- Fixes a drone's downward-looking ground radar under a landing-gear crossbar.
- Datum: the crossbar's axis, along x; z up.
- Crossbar: aluminium tube, 16 mm outside. It must not be drilled here.
- Radar: 110 g, with a flat top 86 mm along x and 96 mm along y, touching the bar at z = −8. It has four M3 threads, 8 mm deep, at x = ±30, y = ±17.
- A compass stands on the same top from y = 27 onward, so nothing magnetic may be added beside it.
- The radar must not turn round the bar in landing shocks.
- Mud, rain and spray. 400 a year.

The bar can't be drilled, so the radar has to be held by friction. A saddle goes over the tube, and the radar itself serves as the lower jaw.

The flanges end at z = −7.6, which is 0.4 mm above the radar's top. The four M3 screws close that gap and so press the tube onto the radar, instead of bottoming first. Over its full 86 mm the saddle resists yaw as well as turning.

It is moulded in PA6-GF30, which is stiff, can't rust and isn't magnetic. Crown and flanges are 3 mm thick. The channel opens slightly toward the bottom and the outside has 1° of draft, so a plain two-part mould without slides makes it. The flanges reach y = 24, which leaves 3 mm to the compass.

The model, in CadQuery:

```python
"""Radar saddle."""

import cadquery as cq

SIDES = (-1, 1)
CLEAR = {2: 2.4, 3: 3.4, 4: 4.5, 5: 5.5, 6: 6.6}  # clearance holes, ISO 273
BAR_D = 16
SADDLE_L, SADDLE_HALF, SADDLE_T, SADDLE_SCREWS = 86, 24, 3, [(a * 30, b * 17) for a in SIDES for b in SIDES]

saddle_room = (
    cq.Workplane("YZ")
    .polyline([(-BAR_D / 2 - 1, -BAR_D), (BAR_D / 2 + 1, -BAR_D), (BAR_D / 2, BAR_D / 2), (-BAR_D / 2, BAR_D / 2)])
    .close()
    .extrude(60, both=True)
    .edges("|X")
    .edges(">Z")
    .fillet(BAR_D / 2 - 0.1)
)

SADDLE_LOW = 0.4 - BAR_D / 2

saddle_envelope = (
    cq.Workplane("XY", origin=(0, 0, SADDLE_LOW))
    .placeSketch(cq.Sketch().rect(SADDLE_L - 0.1, 2 * SADDLE_HALF - 0.1).vertices().fillet(5))
    .extrude(20 - SADDLE_LOW, taper=1)
)

half = BAR_D / 2 + SADDLE_T
flange_top = SADDLE_LOW + SADDLE_T
profile = [(SADDLE_HALF, SADDLE_LOW), (SADDLE_HALF, flange_top), (half + 0.4, flange_top), (half, half)]

screw_holes = (
    cq.Workplane("XY", origin=(0, 0, SADDLE_LOW))
    .pushPoints(SADDLE_SCREWS)
    .circle(CLEAR[3] / 2)
    .extrude(SADDLE_T)
)

result = (
    cq.Workplane("YZ")
    .polyline(profile + [(-y, z) for y, z in profile[::-1]])
    .close()
    .extrude(SADDLE_L / 2, both=True)
    .edges("|X")
    .edges(">Z")
    .fillet(half - 0.5)
    # inner corners between the flanges and the arch
    .edges(cq.selectors.BoxSelector((-1, -half - 1, flange_top - 0.5), (1, half + 1, flange_top + 0.5)))
    .fillet(1.5)
    .intersect(saddle_envelope)
    .cut(saddle_room)
    .cut(screw_holes)
)
```
